1,500 a year of a small carrier for three sockets under a robot's elbow: power, fieldbus and compressed air for the tool.

It goes on a flat machined face of the elbow casting, which has two M8 threads, 50 mm apart on a level line. Take the left one as zero. The casting ends 20 mm to the left of it, and everything further left is free.

Each socket has an M20 × 1.5 thread, 16 mm long, with a hexagon in front (26 mm for power and fieldbus, 24 mm for air) and a 24 mm nut, 5 mm thick, behind. All three must stand clear of the casting, so that nuts and plugs can be reached from both sides. Leave at least 40 mm between centres for gloved fingers.

Someone will pull on a stuck plug: allow 200 N, square to the plate, at the furthest socket. Expect sand and spray.

The sockets need free space on both sides, so the plate overhangs the casting to the left. A flat blank does this without a bend: 240 × 54 mm with 10 mm corners, laser-cut from 6 mm hot-rolled S235, tumbled and painted. DC01 is a cold-rolled grade, and its sheet normally ends at 3 mm, half of what the plate needs. The S235 is bought pickled, because paint over mill scale would flake off in the spray.

The socket holes are 20.5 mm, at 60, 105 and 150 mm from the left screw and 5 mm below the screws' line. The 45 mm pitch leaves about 15 mm between the corners of the two larger hexagons. Two 9 mm holes take the M8 screws.

The pull on the furthest plug sets the thickness. The weakest place is across the left screw hole, where 45 mm of width remains: 200 N × 150 mm / (45 × 6² / 6) = 111 MPa, less than half of the 235 MPa at which S235 yields. In 3 mm sheet it would be 444 MPa, and the plate would bend for good. With 6 mm of plate and a 5 mm nut, the socket's 16 mm thread still has 5 mm to spare.

CAD program (OpenSCAD, mm):

```openscad
// Socket plate. x points to the robot's left and y up; the left screw is at (10, -130), and z = 0 lies on the casting.

$fn = 96;

eps = 0.01;
CLEAR_M8 = 9;

CHIN_SCREWS = [for (x = [-40, 10]) [x, -130]];
BRACKET_T = 6;  // hot-rolled S235, pickled
USER_SOCKETS = [for (x = [160, 115, 70]) [x, -135]];  // supply, fieldbus, air
SOCKET_D = 20.5;

// A rounded rectangle.
module slab(x0, x1, y0, y1, r) {
    translate([x0 + r, y0 + r])
        offset(r = r)
            square([x1 - x0 - 2 * r, y1 - y0 - 2 * r]);
}

module holes(points, d) {
    for (p = points)
        translate([p[0], p[1], -eps])
            cylinder(d = d, h = BRACKET_T + 2 * eps);
}

module socket_plate() {
    difference() {
        linear_extrude(height = BRACKET_T)
            slab(-55, 185, -162, -108, 10);
        holes(CHIN_SCREWS, CLEAR_M8);
        holes(USER_SOCKETS, SOCKET_D);
    }
}

socket_plate();
```
